Fixed lower jaw that gives a toy dog an open mouth. Datum: the jaw's axis, with z pointing out of the face and y toward the mouth.
- Face: convex underside of the muzzle, surface given; it crosses the jaw at about z 3. From inside comes one 2.3 mm thread-forming screw at y -3, parallel to z, its point at z 16.3.
- Tongue: a separate red piece lying on the jaw's upper side, 29 mm wide, reaching to z 23, with two 2.4 mm pegs at x ±7, z 14.
- Room: 55 mm wide, 30 mm from the face outward.
- A child may hang the dog by it or pull with 90 N.
- It must not swivel on its screw.

One screw is enough for the pull, but its boss needs a rib. About 11 mm of full thread sits in the jaw's boss: 90 / (π x 2.3 x 11) = 1.1 MPa of shear in the ABS. Pulled down at its tip, the jaw levers on its lower edge, 9 mm from the screw: 90 x 26 / 9 = 260 N. That makes 3.3 MPa in the thread and about 18 MPa of tension in the boss, where ABS bears about 40, so both stand the leverage. But the same pull also pushes the jaw across the muzzle, which slopes away there and so uses up the friction; the screw then passes the 90 N to the boss's end. The boss is 19 mm long and 5 mm thick at its root. Standing free, it would get 90 x 19 / (π x 5³ / 32) = 140 MPa of bending, over three times what ABS bears. So a rib along z joins it, over its whole length, to the lower wall and to the floor under the tongue. It carries the push straight into the shell, at about 90 / (1 x 19) = 5 MPa; if only its first 5 mm did so, at 90 / (0.85 x 5) = 21 MPa. It draws with the core, and grows from 0.8 mm at the muzzle to 1.3 mm at its far end. That is less than the wall, which keeps the rib's sink marks on the chin faint. The boss would leave a deeper one: past its hole, which ends at z 18, it is solid and 5 mm thick, over three times the wall. Before the mould is made, the pin that forms the hole must run on to z 24 at the same taper, which leaves about 1.5 mm over its tip.

Against swivelling, the back is cut to the muzzle's surface with 0.1 mm of clearance. The jaw is about 48 mm wide there, so it straddles the curve and the screw draws it into place.

The outside is a rounded scoop that reaches to z 29, moulded as a 1.5 mm shell along z. The screw's boss and its rib stand inside it. Round the tongue, the upper side lies just above the tongue's bed and is 1.6 to 1.8 mm thick. Flush with the top of the tongue, it would be solid and about 3.5 mm thick, over twice the wall, and would show sink marks. So the tongue stands almost 2 mm above it.

The tongue lies in a bed sunk 0.2 to 0.5 mm into the upper side, with 0.1 mm of play round it and a floor 1.3 to 1.4 mm thick. Two 2.5 mm holes take its pegs for cementing. The bed faces across the pull, so it needs the mould's one slide. That is worth it, because a separate red tongue saves painting.

CAD program (CadQuery, mm):

```python
"""Jaw."""

import math
import cadquery as cq

WALL = 1.5
RIB_DRAFT = 0.6
PILOT = 1.8
BOSS_D = 4.5
PEG_D = 2.5
NECK_LEAN = 25
FACE_ROWS = ((0, 41.5, -46, 44, 0, 2.3, 2.3), (10, 41.2, -45.6, 43.6, 0, 2.3, 2.3), (20, 40.3, -44, 41.6, 0, 2.3, 2.3), (28, 39, -40, 38.8, -1, 2.3, 2.4),
             (35, 37, -34.5, 34.2, -2, 2.4, 2.6), (41, 34.5, -29, 27.5, -4, 2.5, 2.6), (46, 32.5, -26, 20.5, -5, 2.6, 2.3), (50, 31, -24.5, 16.8, -6, 2.7, 2.1),
             (56, 29, -22.3, 14.6, -6, 2.7, 2.1), (63, 25.5, -18.3, 12.3, -5, 2.6, 2.1), (69, 19, -12.5, 8, -3, 2.4, 2.1), (72, 10, -7.2, 2.8, -2, 2.1, 2),
             (73, 3.5, -4, -0.4, -2, 2, 2))
JAW_AT, JAW_LEAN = (-20.5, -41), 60
JAW_ROWS = ((-14, 24.5, -12.5, 8.5, 3, 2.2, 4), (0, 24, -12, 8.2, 3, 2.2, 4), (12, 22.5, -11.3, 8, 2, 2.2, 4), (20, 18.8, -9, 7.8, 2, 2.1, 4),
            (26, 12, -4, 7.6, 2, 2, 3.2), (28.4, 6, -0.5, 6.4, 3, 2, 2.3), (29, 2, 2.1, 4.9, 3.5, 2, 2))  # the upper side lies just above the tongue's bed, which keeps it thin
TONGUE_HALF = 14.5
TONGUE_TIP = 23
TONGUE_BED = 7.4
JAW_SCREW = (0, -3)
TONGUE_PEGS = [(-7, 14), (7, 14)]


def polar(radius, angle, centre=(0, 0)):
    return centre[0] + radius * math.cos(math.radians(angle)), centre[1] + radius * math.sin(math.radians(angle))


def slope(angle):
    return math.tan(math.radians(angle))


def outline(plane, circles):
    """The outline, on a workplane, of a belt that runs anticlockwise round circles (x, y, radius)."""
    pairs = list(zip(circles, circles[1:] + circles[:1]))
    outward = [math.degrees(math.atan2(v - y, u - x) - math.acos((r - s) / math.hypot(u - x, v - y))) for (x, y, r), (u, v, s) in pairs]
    x, y, r = circles[0]
    belt = plane.moveTo(*polar(r, outward[-1], (x, y)))
    for ((x, y, r), (u, v, s)), before, after in zip(pairs, outward[-1:] + outward[:-1], outward):
        turn = (after - before) % 360
        belt = belt.threePointArc(polar(r, before + turn / 2, (x, y)), polar(r, after, (x, y))).lineTo(*polar(s, after, (u, v)))
    return belt.close()


def post(at, d, tip, root, draft=RIB_DRAFT):
    """A round boss, or the pin that forms a hole, along z: d across at its tip and growing to its root."""
    plane = cq.Plane(origin=(*at, tip), xDir=(0.8, 0.6, 0), normal=(0, 0, 1 if root > tip else -1))
    length = abs(root - tip)
    return cq.Solid.makeCone(d / 2, d / 2 + length * slope(draft), length).moved(cq.Location(plane))


def faired(rows, count):
    """Rows at even steps, on curves that pass through the given ones and never overshoot them."""
    steps = [math.hypot(b[0] - a[0], max(abs(v - u) for u, v in zip(a[1:4], b[1:4]))) for a, b in zip(rows, rows[1:])]
    rates = [[(v - u) / h for u, v in zip(a, b)] for a, b, h in zip(rows, rows[1:], steps)]
    slopes = [rates[0], *([2 * p * q / (p + q) if p * q > 0 else 0 for p, q in zip(a, b)] for a, b in zip(rates, rates[1:])), rates[-1]]
    out = []
    for i in range(count):
        s, k = i * sum(steps) / (count - 1), 0
        while k < len(steps) - 1 and s > steps[k]:
            s, k = s - steps[k], k + 1
        t, h = s / steps[k], steps[k]
        out.append([(1 + 2 * t) * (1 - t) ** 2 * a + t * (1 - t) ** 2 * h * p + t * t * (3 - 2 * t) * b + t * t * (t - 1) * h * q for a, b, p, q in zip(rows[k], rows[k + 1], slopes[k], slopes[k + 1])])
    return out


def on_row(row, angle):
    """The point of a dome's section in that direction from its middle."""
    z, half, y0, y1, mid, n0, n1 = row
    c, s = polar(1, angle)
    depth, n = (y1 - mid, n1) if s > 0 else (mid - y0, n0)
    full = (abs(c) ** n + abs(s) ** n) ** (-1 / n)
    return cq.Vector(half * c * full, mid + depth * s * full, z)


def dome(rows, inset=0.0, count=16, around=28):
    """A smooth solid lofted up z through rows (z, half width, y0, y1, y of the widest line, fullness at y0 and at y1: 2 is an ellipse); inset gives the room inside a wall."""
    grid = [[on_row(row, 90 + 360 * k / around) for k in range(around)] for row in faired(rows, count)]
    wires = []
    for i, ring in enumerate(grid):
        below, above = grid[max(i - 1, 0)], grid[min(i + 1, count - 1)]
        points = [p - (ring[(k + 1) % around] - ring[k - 1]).cross(above[k] - below[k]).normalized() * inset for k, p in enumerate(ring)]
        if i in (0, count - 1):
            points = [cq.Vector(p.x, p.y, ring[0].z - (inset if i else 0)) for p in points]
        wires.append(cq.Wire.assembleEdges([cq.Edge.makeSpline(points, periodic=True, parameters=list(range(around + 1)))]))
    return cq.Workplane(obj=cq.Solid.makeLoft(wires))


def seat_on_face():
    """The part of the face that the jaw sits on, in the jaw's frame."""
    return (
        dome(FACE_ROWS, -0.1, 22)
        .rotate((0, 0, 0), (1, 0, 0), NECK_LEAN + 90)  # upright: the face leans with the neck
        .translate((0, -JAW_AT[0], -JAW_AT[1]))
        .rotate((0, 0, 0), (1, 0, 0), -90 - JAW_LEAN)
        .intersect(cq.Workplane("XY").box(54, 32, 30))
    )


def tongue_outline():
    return [(4 - TONGUE_HALF, -6, 4), (TONGUE_HALF - 4, -6, 4), (TONGUE_HALF - 11.5, TONGUE_TIP - 11, 11), (11.5 - TONGUE_HALF, TONGUE_TIP - 11, 11)]


def tongue_bed():
    bed = outline(cq.Workplane("XZ", origin=(0, TONGUE_BED + 40, 0)), [(x, y, r + 1.5) for x, y, r in tongue_outline()]).extrude(40, taper=2)
    pegs = cq.Workplane("XZ", origin=(0, TONGUE_BED + 1, 0)).pushPoints(TONGUE_PEGS).circle(PEG_D / 2).extrude(2.6)
    return bed.union(pegs)


# joins the boss to the lower wall and to the floor under the tongue
boss_rib = cq.Workplane("XY", origin=(0, -3, 30)).slot2D(23.4, 1.4, 90).extrude(-35, taper=RIB_DRAFT)

above_floor = (
    cq.Workplane("XY")
    .box(600, 600, 300, centered=(True, True, False))
    .rotate((0, 0, 0), (1, 0, 0), -89.4)
    .translate((0, TONGUE_BED - 1.2, 0))
)

room = dome(JAW_ROWS, WALL, 14, 24).cut(post(JAW_SCREW, BOSS_D, -5, 55)).cut(above_floor).cut(boss_rib)

jaw = (
    dome(JAW_ROWS, 0, 14, 24)
    .cut(room)
    .cut(seat_on_face())
    .cut(tongue_bed())
    .cut(post(JAW_SCREW, PILOT - 0.1, 18, -1))
)

result = jaw
```
